Middle roof panel for an engine enclosure, 4 a year. It fills a space 1,000 wide and 1,700 long. Steel bows run lengthwise under both long edges, and the panel is welded to them and to the neighbouring panels.

From the middle of its front edge (right, rearward), these come through it:
- exhaust pipe, 152 outside, at (-250, 1420)
- intake pipe, 152 outside, at (250, 1130)
- camera at (0, 1660) and reversing alarm at (250, 1640), each on a hollow M16 x 1.5 stud that carries its cable.

Both pipes are fixed to the engine, which rocks on rubber mounts; allow 20 mm any way. Mechanics will stand on the roof: count on 1 kN anywhere. It is out in the rain, and hot near the exhaust.

Pipes that rock must not touch the roof. Their holes are 202, which leaves 25 mm all round a 152 pipe. Rain can get in through that gap, and I accept it over an engine that stands behind open louvres anyway.

The panel is 8 mm S355 sheet, cut flat to 1,000 x 1,700. A man's 1 kN midway between the bows bends it by 250 Nm. Even if a strip only 300 wide carried that, it would see 78 MPa.

At 8 mm the sheet also takes the studs directly. Camera and alarm screw into tapped M16 x 1.5 holes, which have a little over five turns of thread. Their cables go down through the hollow studs, so the roof needs no further holes, brackets or glands. The edges stay plain for the welds.

The model, in CadQuery:

```python
"""Stack panel."""

import cadquery as cq

EXHAUST_AT = (290, 2320)
INTAKE_AT = (0, 3050)
STUD_D = 16
PIPE_ROOM = 25
FLYWHEEL_Y = 3300
REAR_CRANK = (6930, 1450)
REAR_FLYWHEEL_X = 500
REAR_PIPE_D = 152
REAR_X = 1500
REAR_Y = 5800
REAR_L = 1700
SKIN_T = 8
PANEL_W = 2 * REAR_X / 3
CAMERA_AT = (0, REAR_Y + REAR_L - 40)
ALARM_AT = (250, REAR_Y + REAR_L - 60)
REAR_EXHAUST, REAR_INTAKE = (-250, REAR_CRANK[0] + EXHAUST_AT[0]), (REAR_FLYWHEEL_X + INTAKE_AT[1] - FLYWHEEL_Y, REAR_CRANK[0])  # places in the machine, where the panel's front edge lies at REAR_Y


def from_corner(points, y, z):
    return [(u - y, v - z) for u, v in points]


def make_stack_panel():
    return (
        cq.Workplane("XY")
        .box(PANEL_W, REAR_L, SKIN_T, centered=(True, False, False))
        .faces(">Z").workplane(origin=(0, 0, 0))
        .pushPoints(from_corner([REAR_EXHAUST, REAR_INTAKE], 0, REAR_Y))
        .hole(REAR_PIPE_D + 2 * PIPE_ROOM)
        .faces(">Z").workplane(origin=(0, 0, 0))
        .pushPoints(from_corner([CAMERA_AT, ALARM_AT], 0, REAR_Y))
        .hole(STUD_D)
    )


result = make_stack_panel()
```
